Please design the seal that keeps air in, and dirt out, where a 20 mm chromed rod leaves a pneumatic cylinder. The rod slides at up to 800 mm/s and can turn. Air is at 10 bar, 15 at proof, from -20 to 70 °C.

The seat is a bore of 25 mm, 8 mm deep and open to the outside, with a 0.5 mm chamfer at its mouth. Taking the seat's floor as zero, a groove of 27 mm diameter runs from 3.5 to 6 mm. The floor has a 23.5 mm hole, through which the pressure comes. The seal goes in from outside before the rod does, and nothing else will hold it. Outside the mouth, keep within 0.5 mm: spanner flats on the rod stop just beyond. We use 20,000 a year.

One injection moulded TPU ring does three jobs; TPU is stiff enough to hold itself and soft enough for lips.

Toward the pressure it is a U-cup. Its lips are 19.4 mm inside and 25.6 mm outside when free, so they start 0.3 mm tight on rod and seat, and air spreads them further. At the outer end a lip of 19.6 mm wipes the rod. It stands 0.3 mm out of the mouth, with a groove round it so that it can flex. Between the lips the bore is relieved to 20.4 mm.

A 27 mm barb holds the seal. Its long ramp lets it be pushed straight in, and its square back catches the groove. At 15 bar the air pushes with 1.5 x π/4 x (25² - 20²) = 265 N, or 3.2 MPa on the 82 mm² shoulder. Once the rod is in, the barb has only 0.2 mm to move inward, so it can't let go.

The part in FreeCAD (millimetres):

```python
"""Rod seal. A U-cup with a wiping lip. It is pushed straight in until its barb snaps into the groove, where the rod then locks it."""

import FreeCAD as App
import Part
from FreeCAD import Vector

EDGE = 0.3
LEAD_IN = 0.5
MOUTH_D, MOUTH_L = 25, 2
SEAL_SEAT_L, SNAP_D, SNAP_W = 8, 27, 2.5  # open seat for the rod seal, with a groove for its barb
ROD_D = 20
LIP_RELIEF = 0.2
CUP_SQUEEZE, CUP_LIP_T, CUP_DEPTH = 0.3, 0.8, 2.8
WIPER_PROUD, WIPER_GROOVE_D, WIPER_GROOVE_DEPTH = 0.3, 23.5, 1


def section(*points):
    """A half section through (radius, z) points, to revolve about z."""
    corners = [Vector(r, 0, z) for r, z in points]
    return Part.Face(Part.makePolygon(corners + corners[:1]))


rod, wall, barb = ROD_D / 2, MOUTH_D / 2, SNAP_D / 2
inner, outer, wiper, groove = rod - CUP_SQUEEZE, wall + CUP_SQUEEZE, rod - LIP_RELIEF, WIPER_GROOVE_D / 2
face, back, tip = SEAL_SEAT_L, SEAL_SEAT_L - MOUTH_L, SEAL_SEAT_L + WIPER_PROUD
floor = face - WIPER_GROOVE_DEPTH
seal = section((inner, EDGE + LEAD_IN), (rod, EDGE), (wall, EDGE), (outer, EDGE + LEAD_IN), (wall, CUP_DEPTH),
               (wall, back - SNAP_W), (barb, back - LEAD_IN), (barb, back), (wall, back), (wall, face),
               (groove, face), (groove - LIP_RELIEF, floor), (rod + CUP_LIP_T, floor), (wiper + CUP_LIP_T, tip), (wiper, tip),
               (rod + LIP_RELIEF, back), (rod + LIP_RELIEF, CUP_DEPTH)).revolve(Vector(0, 0, 0), Vector(0, 0, 1), 360)
cup = section((inner + CUP_LIP_T, EDGE), (outer - CUP_LIP_T, EDGE), (wall - CUP_LIP_T, CUP_DEPTH),
              (rod + LIP_RELIEF + CUP_LIP_T, CUP_DEPTH)).revolve(Vector(0, 0, 0), Vector(0, 0, 1), 360)

result = seal.cut(cup)
Part.show(result)
```
